Two short links pull a gripper's jaws shut; this piece joins them to the piston. Take the axis of the links' common pin as datum, with Z away from the piston and the pin along X.

- Piston rod: flat end, 3.8 mm across, at Z −4.4; its M2 screw reaches Z −2.1
- Pin: hardened dowel 2 p6 × 6 mm, held fast
- Links: two side by side, each 1.5 mm thick with 0.06 between them, ends R1.7; they must turn freely and stay on the pin without clips
- The yoke slides through a fixed opening 8 mm along X by 4.2, corners R1.1, which also has to stop it turning under the screw
- Over that opening, lever arms come down to Z 2.1
- Pull 7.2 N, reversing to a light push
- Yearly need: 500

The brief wants a thread, a press fit and a fork within a few millimetres. I mill it from 42CrMo4, which holds a small thread and a pressed pin well, and blacken it.

The outline is 6 × 3.8 mm with R0.4 corners. It leaves 0.2 mm at each long side of the opening, so the yoke slides but cannot spin. The width equals the pin's length.

The fork is 3.3 mm wide. Two links and their gap take 3.06 mm, so 0.12 mm is left at each cheek and the links cannot leave the pin. The fork's floor lies at Z −2, 0.3 mm below the link ends and just past the screw's tip. The 2.4 mm of metal under it carries the M2 thread.

Each cheek is 1.35 mm thick. On two such seats 7.2 N gives 1.3 MPa. The cheeks end at Z 1.8, 0.3 mm short of the arms.

The part in CadQuery (millimetres):

```python
"""Yoke. Origin on the axis of its pin. The fork holds both links."""

import cadquery as cq

LAND_AT = 1.6
PISTON_SCREW_D = 2
PIN_D = 2
YOKE_PIN_L = 6
PIN_EDGE = 0.15
PIVOT_AT = 17.2
STROKE = 1
PISTON_L = 6
ROD_L = 1
LINK_L = 4.2
YOKE_B, YOKE_R, YOKE_END, FORK_W, FORK_DEPTH = 3.8, 0.4, 1.8, 3.3, 3.8
ARM_AT = PIVOT_AT + STROKE
YOKE_AT = ARM_AT - LINK_L
PISTON_AT = LAND_AT + STROKE
ROD_END = PISTON_L + ROD_L
YOKE_W, YOKE_NECK = YOKE_PIN_L, YOKE_AT - PISTON_AT - ROD_END

yoke = (
    cq.Workplane("XY")
    .workplane(offset=-YOKE_NECK)
    .rect(YOKE_W, YOKE_B)
    .extrude(YOKE_NECK + YOKE_END)
    .edges("|Z")
    .fillet(YOKE_R)
    .faces(">Z")
    .workplane(origin=(0, 0, 0))
    .rect(FORK_W, 2 * YOKE_B)
    .cutBlind(-FORK_DEPTH)
    .faces("<Z")
    .workplane(origin=(0, 0, 0))
    .hole(PISTON_SCREW_D)
    .faces(">X")
    .workplane(origin=(0, 0, 0))
    .cskHole(PIN_D, PIN_D + 2 * PIN_EDGE, 90, depth=YOKE_W)
)

result = yoke
```
